The four hand-set swivels of a medical cart have six brakes between them, and each brake needs a small piece that rubs on a stainless spindle of 20, 30 or 40 mm, so 900 are used a year. It slides in a 6.8 mm radial hole through a bearing barrel whose outside is 16 mm from the spindle at the nearest, and shares that hole with a polyurethane spring, 3.5 mm long as fitted, and a set screw 8 mm long that must not stand proud. The spring presses with 250 N; the joint runs dry and mustn't score the spindle.

Acetal rubs dry on stainless steel without scoring it, and it turns quickly from rod. The length follows from the least room: 16 less 8 for the screw and 3.5 for the spring leaves 4.5 mm. That holds only on the screw's axis: the barrel is round, 72 mm across, and falls away by 0.2 mm at the rim of the M8 screw, so with a pad of 4.5 mm the rim stands about 0.2 mm proud. The pad is therefore 4.2 mm long, which puts the rim just under 0.1 mm below the barrel's face. At 6.6 mm diameter the pad slides freely in its hole. The pressure is 250 N over 34 mm2, about 7 MPa, once the face has bedded in. I leave that face flat, because the pad then fits all three spindles and can turn in its hole; it wears to the curve by itself. In doing so it moves in by 0.27 mm on the 40 mm spindle and by 0.56 mm on the 20 mm one, while the spring is squeezed by only 0.5 mm, from 4 to 3.5: over half of its force is lost on the one, and all of it on the other. So the set screw must be turned in after the pad as it beds in, by up to half a turn in all, to keep the 250 N. With a friction of 0.2 one pad gives 1 N m on the 40 mm spindle. The outer end has a 0.5 mm chamfer.

CAD program (build123d, mm):

```python
"""Friction pad."""

from build123d import *

Z = (0, 0, 1)
ON_BASE = (Align.CENTER, Align.CENTER, Align.MIN)
LEAD_IN = 0.5
PAD_D = 6.6
PAD_L = 4.2  # keeps the rim of the set screw below the round barrel


def drill(bores):
    for d, depth in sorted({(b.d, b.depth) for b in bores} | {(b.tap, b.thread) for b in bores if b.tap}):
        with Locations([seat(b.at, b.along) for b in bores if (d, depth) in ((b.d, b.depth), (b.tap, b.thread))]):
            Cylinder(d / 2, depth, align=ON_BASE, mode=Mode.SUBTRACT)


def seat(at, out=Z):
    return Location(Plane(at, z_dir=out))


def turned(profile, bores=()):
    """A round piece about z, from the corners (radius, z) of its half section."""
    with BuildPart() as part:
        with BuildSketch(Plane.XZ):
            Polygon(*profile, align=None)
        revolve(axis=Axis.Z)
        drill(bores)
    return part.part


r = PAD_D / 2

result = turned([(0, 0), (r, 0), (r, PAD_L - LEAD_IN), (r - LEAD_IN, PAD_L), (0, PAD_L)])
```
